In a fire, a washer's lid must fall shut. Its sprung stay therefore carries the lid's pin on a small lever, held by a fusible link that parts at 74 °C.

Datum: the lever's pivot, a 5 mm pin; y towards the lid, z up the stay.

- Lid pin, 5 mm, at y 13, z 0: the lever supports it from below against 190 N, and frees it by turning.
- The link may carry 200 N for years. Its upper M4 screw is at z 6, on a face at y -28.3, square to y.
- The lever turns inside a channel 17.1 mm wide.
- With the lid shut, the stay's 7.9 mm rod, centred at y -15, rises 5 mm past the pivot.
- Damp, with oil and grit; it must still turn after years at rest.

20,000 a year.

The lid pin presses 13 mm from the pivot and the link pulls 28 mm from it, so the link carries 190 x 13 / 28 = 88 N, under half its rating.

The stay's rod passes right through the lever's place. The lever is therefore a U, stamped and bent from 1.21 mm DC01, with 13.8 mm between its cheeks for the 7.9 mm rod. Outside it is 16.2 mm wide, so 0.45 mm a side stays free in the channel, and zinc plating keeps rust from closing that gap.

Each cheek ends in a nose whose flat top lies just under the lid pin and reaches 0.5 mm past it. Where the nose leaves the body it is 6.5 mm high. With 95 N per cheek, 6 mm away, the stress is 95 x 6 / (1.21 x 6.5² / 6) = 67 MPa.

Once the link parts, the nose swings away under the pin.

The model, in OpenSCAD:

```openscad
// Stay lever. y and z run as in the brief, but y 0 is the rod's axis: the pivot is at y 15, z 0.

$fn = 96;

G22 = 0.76;
G18 = 1.21;
M4_HOLE = 4.5;
PIN_HOLE = 5.2;
EAR_R = 7;
STAY_W = 19.5;
STAY_FRONT = -12.5;
SIDE_PLAY = 0.9;
PIVOT_Y = 15;
LEVER_Y = 28;
LEVER_UP = 13;
LEVER_W = STAY_W - 2 * G18 - SIDE_PLAY;
HOOK_R = PIN_HOLE / 2;
NOSE_Y = LEVER_Y + 3;
NOSE_DOWN = 10;
LINK_END = 6;
LEVER_WEB = STAY_FRONT - G22;
// y, z and corner radius
LEVER_CHEEK = [
    [LEVER_WEB, -1, 0],
    [LEVER_WEB + 6, -1, 3],
    [PIVOT_Y, -NOSE_DOWN, 10],
    [NOSE_Y, 2 - NOSE_DOWN, 3],
    [NOSE_Y, -HOOK_R, 1],
    [PIVOT_Y + EAR_R, -HOOK_R, 1.5],
    [PIVOT_Y + EAR_R, EAR_R, 6],
    [0, LEVER_UP, 10],
    [LEVER_WEB, LEVER_UP, 0]
];

function xy(p) = [p[0], p[1]];
function unit(v) = v / norm(v);

// Points of the arc of radius r that rounds corner p between a and b.
function corner(a, p, b, r) =
    r == 0 ? [p] :
    let (
        u = unit(a - p),
        v = unit(b - p),
        half = acos(u * v) / 2,
        c = p + unit(u + v) * r / sin(half),
        s = p + u * r / tan(half) - c,
        start = atan2(s[1], s[0]),
        sweep = sign(cross(p - a, b - p)) * (180 - 2 * half),
        n = max(2, ceil($fn * abs(sweep) / 360))
    )
    [for (i = [0 : n]) c + r * [cos(start + sweep * i / n), sin(start + sweep * i / n)]];

module rounded_polygon(points) {
    n = len(points);
    polygon([
        for (i = [0 : n - 1])
            each corner(xy(points[(i + n - 1) % n]), xy(points[i]),
                        xy(points[(i + 1) % n]), points[i][2])
    ]);
}

module rounded_square(size, r) {
    offset(r = r) offset(delta = -r) square(size);
}

// Folded sheet of thickness t, open towards +y.
module u_section(width, base, tip, t) {
    bend = 1.5 * t;  // radius of the centre line
    difference() {
        translate([-width / 2, base])
            rounded_square([width, tip - base], bend + t / 2);
        translate([-width / 2 + t, base + t])
            rounded_square([width - 2 * t, tip - base], bend - t / 2);
    }
}

// A U of 18 gauge with two like cheeks, pierced for pins at (y, z).
module folded(width, cheek, pins = [], hole = PIN_HOLE) {
    base = cheek[0][0];
    tip = max([for (c = cheek) c[0]]);
    intersection() {
        linear_extrude(height = 4 * LEVER_UP, center = true)
            u_section(width, base, tip + (tip - base), G18);
        rotate([90, 0, 90])
            linear_extrude(height = 2 * width, center = true)
                difference() {
                    rounded_polygon(cheek);
                    for (pin = pins)
                        translate(pin) circle(d = hole);
                }
    }
}

difference() {
    folded(LEVER_W, LEVER_CHEEK, [[PIVOT_Y, 0]]);
    translate([0, LEVER_WEB, LEVER_UP - LINK_END - 1])
        rotate([90, 0, 0])
            cylinder(d = M4_HOLE, h = 8, center = true);
}
```
